A tether spool needs two equal side walls, 40 a year. Datum: the spool's axis and the wall's inner face.

The core between them is a tube 90 mm outside and 84 mm inside. Four M5 rods inside it, on a 66 mm circle, pull the spool together. A 17 mm axle passes through.

Sixty metres of 4 mm tether fill the spool to 136 mm across, without a guide that lays it in rows, so it piles unevenly. In a low hover the wound cable gives off 54 W, which has to get out. It carries 380 V, so both walls must be earthed; the slip ring has a third lead for that.

On one wall the tether's inner end leaves beside the core, towards a junction box on the outside. That box has M3 screws at (46, 25) and (46, 71), through ears 3.2 mm thick. The tether comes out around (0, 49). A carrying tube in the crate passes 105 mm from the axis.

Heat and loose winding decide this part. Aluminium sheet, 3 mm thick, carries heat from the cable's edge to the air, and black anodising helps it radiate. At 194 mm across, the wall stands 29 mm above a full winding, to hold loops that pile up, and still clears the carrying tube by 8 mm.

A groove 1.5 mm deep in the inner face takes the core's end with 0.3 mm of play a side, so the core centres itself while the rods are tightened. The axle's hole is 18 mm, because the wall need not fit the axle.

The tether leaves through a slot 28 x 5 mm, just outside the core. Its length lets the cable pass at a shallow angle instead of a sharp bend. M3 x 6 screws in the tapped holes would end only 0.2 mm short of the inner face, and a screw may be 0.24 mm over its length, so its tip could touch the cable. A 0.5 mm washer under each head leaves 0.7 mm, with 2.3 mm of thread in the wall.

Both walls have all the holes, so one program makes them. Tumbling breaks the edges that the tether touches.

Anodising insulates, so a chafed cable could make a wall live that is anodised all over. A 4 mm hole at (80, 0), clear of a full winding, takes an M4 x 12 stud for the slip ring's earth lead. The stud is pressed in flush after anodising, from the inside of the wall with the junction box. Round the hole the outside is left bare, 10 mm across, for the lead's ring terminal. The groove is milled after anodising, and the core's designer is asked to leave both end faces bare, rings 3 mm wide, so that the earth reaches the other wall too. There the hole stays empty, and its bare spot lets a meter check the path.

The part in build123d (millimetres):

```python
"""Flange. Its inner face is z = 0; the groove centres the core."""

from math import cos, radians, sin
from build123d import *

CLEAR = {2.2: 2.4, 2.9: 3.2, 3: 3.4, 4: 4.5, 5: 5.5, 6: 6.6, 8: 8.4}
PLAY = 0.3  # a side, between the core's end and its groove
FLANGE_D = 194
FLANGE_T = 3
CORE_GROOVE = 1.5  # milled after anodising: its bare floor earths the core and the other flange
CORE_D = 90
CORE_WALL = 3
TAIL_SLOT, TAIL_AT = (28, 5), (0, 49)  # the tether's inner end leaves through a flange, beside the core
JUNCTION_AT = (46, 48)
JUNCTION_SCREW = 23
SPOOL_EARTH_D, SPOOL_EARTH_AT = 4, (80, 0)  # for a pressed-in M4 stud; the outer face is bare round it, 10 across
TIE_PCD = 66
TIES = 4
AXLE_D = 17
UP = (Align.CENTER, Align.CENTER, Align.MIN)
CUT = Mode.SUBTRACT


def polar(r, angle):
    return r * cos(radians(angle)), r * sin(radians(angle))


def ring_of(r, count, start=0):
    return [polar(r, start + 360 * k / count) for k in range(count)]


def shifted(points, by):
    return [(x + by[0], y + by[1]) for x, y in points]


TIE_HOLES = ring_of(TIE_PCD / 2, TIES, 45)
CORE_GROOVE_D = (CORE_D + 2 * PLAY, CORE_D - 2 * (CORE_WALL + PLAY))
JUNCTION_HOLES = shifted(ring_of(JUNCTION_SCREW, 2, 90), JUNCTION_AT)

with BuildPart() as flange:
    Cylinder(FLANGE_D / 2, FLANGE_T, align=UP)
    with BuildSketch():
        Circle(CORE_GROOVE_D[0] / 2)
        Circle(CORE_GROOVE_D[1] / 2, mode=CUT)
    extrude(amount=CORE_GROOVE, mode=CUT)
    Hole(AXLE_D / 2 + 0.5)
    with Locations(*TIE_HOLES):
        Hole(CLEAR[5] / 2)
    with Locations(*JUNCTION_HOLES):
        Hole(3 / 2)
    with Locations(SPOOL_EARTH_AT):
        Hole(SPOOL_EARTH_D / 2)
    with BuildSketch(), Locations(TAIL_AT):
        SlotOverall(*TAIL_SLOT)
    extrude(amount=FLANGE_T, mode=CUT)

result = flange.part
```
